The one rotating shaft of a vertical coolant pump: motor above, impeller hanging in the tank. Heights in mm from the lower bearing's underside, up positive.
- Bearings: 6204 at 0 to 14, taking all thrust; 6203 at 152 to 164, free to float.
- Lip seal for a 20 mm shaft at −9.5 to −2.5. The lower bearing is fitted past its track.
- Rotor core: bore 22, at 52 to 127, shrunk on.
- Fan: bore 14.9 with a flat 6 from the axis, at 174 to 188, kept on by a 15 × 1 circlip above it.
- Slinger: rubber ring, bore 17.8, at −20 to −17 in the open neck under the seal; the shaft is lowered through it.
- Impeller: bore 12, at −301 to −289, under a 0.5 shim; driven by a loose 4 mm cross pin at −285 and clamped by an M6 × 16 screw from below.
- Passage: 24 across at its narrowest, from −273 to −10. At −277 the impeller has 1.0 of radial play.
- Loads: 2.1 N m at 3,400 rpm; 95 N sideways and 300 N down at −292.
- Coolant mist and splash; 3,000 a year.

Stiffness governs. The 95 N acts 299 mm below the bearing's middle, and at 19 mm diameter the shaft bends 0.63 mm there, about 0.7 in the throat with the tilt between the bearings. That leaves 0.3 of the play. At the circlip groove, 19 mm across, the stress is only 41 MPa, so plain C45 will do.

It is turned between centres (only the lower one is drawn), and all seats are ground on those same centres so that they run true. Diameters rise from both ends to a 25 mm collar, which rests on the lower bearing and carries the rotor core; a circlip groove locks the bearing from below. The seal's track is 19.8 mm, so the bearing slides over without scoring it, and it is induction hardened against the lip.

The impeller seat is 11.96 mm, a sliding fit, and stops 1 mm short of the hub's end so that the screw clamps the hub. A 4.1 mm cross hole takes the pin. A flat at the top drives the fan.

The model, in build123d:

```python
"""Shaft, upright as it runs. Its z counts from 310 mm below the lower bearing's underside: take off 310 for the brief's heights."""

import math
from build123d import *

FIT = 0.04
LEAD_IN = 0.5
LOWER, UPPER = (20, 47, 14), (17, 40, 12)  # bearings 6204 and 6203: bore, outside, width
LOWER_Z = 310
UPPER_Z = 462
BEARING_GRIP = 0.01
LAND_D = 19.8  # the seal's track is 0.2 under the bearing seat, so that the bearing passes without scoring it
LOWER_CLIP, FAN_CLIP = (19, 1.3, 1.2), (14.3, 1.1, 1)  # DIN 471 for 20 and 15: groove diameter, groove width, ring thickness
SHAFT_D, END_D, COLLAR_D, ROTOR_SEAT_D, FAN_SEAT_D = 19, 12, 25, 22, 15
END_Z = 10
SHOULDER_Z = 21.5
LAND_Z = 295
SHAFT_TOP = 502
END_TAP = 14
CENTRE_D = 9.6  # centre hole DIN 332-D M6
NOSE_D, NOSE_L = 17.7, 1.5  # leads the shaft into the seal and the slinger
PIN_Z = 25
PIN_HOLE = 4.1
CORE_Z = 362
ROTOR_GRIP = 0.05
FAN_Z = 484
FAN_HUB_H = 14
FAN_FLAT = 6
STOOD = (Align.CENTER, Align.CENTER, Align.MIN)
FAN_CLIP_Z = FAN_Z + FAN_HUB_H + 0.15


def tan(angle):
    return math.tan(math.radians(angle))


def turned(*outline):
    """A solid of revolution about z from corners (r, z) or (r, z, fillet)."""
    with BuildPart() as solid:
        with BuildSketch(Plane.XZ) as section:
            Polygon(*[p[:2] for p in outline], align=None)
            for r, z, round_ in [p for p in outline if len(p) == 3]:
                fillet(section.vertices().sort_by_distance((r, z))[0], round_)
        revolve(axis=Axis.Z)
    return solid.part


def shaft_steps():
    """Diameter and upper end of each step, from the impeller upward."""
    return [(END_D - FIT, SHOULDER_Z), (SHAFT_D, LAND_Z), (LAND_D, LOWER_Z - LOWER_CLIP[1]), (LOWER[0] + BEARING_GRIP, LOWER_Z + LOWER[2]), (COLLAR_D, CORE_Z),
            (ROTOR_SEAT_D + ROTOR_GRIP, UPPER_Z), (UPPER[0] + BEARING_GRIP, FAN_Z), (FAN_SEAT_D, SHAFT_TOP)]


with BuildPart() as shaft:
    low = END_Z
    for d, high in shaft_steps():
        with Locations((0, 0, low)):
            Cylinder(d / 2, high - low, align=STOOD)
        low = high
    rims = shaft.edges().filter_by(GeomType.CIRCLE)
    chamfer([max((e for e in rims if abs(e.arc_center.Z - z) < 0.01), key=lambda e: e.radius) for z in (END_Z, UPPER_Z, FAN_Z, SHAFT_TOP)], LEAD_IN)
    add(turned((SHAFT_D / 2, LAND_Z), (COLLAR_D, LAND_Z), (COLLAR_D, LAND_Z + 2), (LAND_D / 2, LAND_Z + 2)), mode=Mode.SUBTRACT)  # lead-in for the seal's lip
    add(turned((NOSE_D / 2, SHOULDER_Z), (COLLAR_D, SHOULDER_Z), (COLLAR_D, SHOULDER_Z + NOSE_L), (SHAFT_D / 2, SHOULDER_Z + NOSE_L)), mode=Mode.SUBTRACT)
    for (d, wide, _), z in ((LOWER_CLIP, LOWER_Z - LOWER_CLIP[1]), (FAN_CLIP, FAN_CLIP_Z)):
        add(turned((d / 2, z), (COLLAR_D, z), (COLLAR_D, z + wide), (d / 2, z + wide)), mode=Mode.SUBTRACT)
    with Locations((FAN_FLAT, 0, FAN_Z)):
        Box(10, 20, 30, align=(Align.MIN, Align.CENTER, Align.MIN), mode=Mode.SUBTRACT)  # drives the fan
    with Locations(Pos(0, 0, PIN_Z) * Rot(0, 90, 0)):
        Hole(PIN_HOLE / 2)
    add(turned((0, END_Z), (CENTRE_D / 2, END_Z), (3, END_Z + (CENTRE_D / 2 - 3) / tan(30)), (3, END_Z + END_TAP), (2.5, END_Z + END_TAP), (2.5, END_Z + END_TAP + 3), (0, END_Z + END_TAP + 3)), mode=Mode.SUBTRACT)

result = shaft.part
```
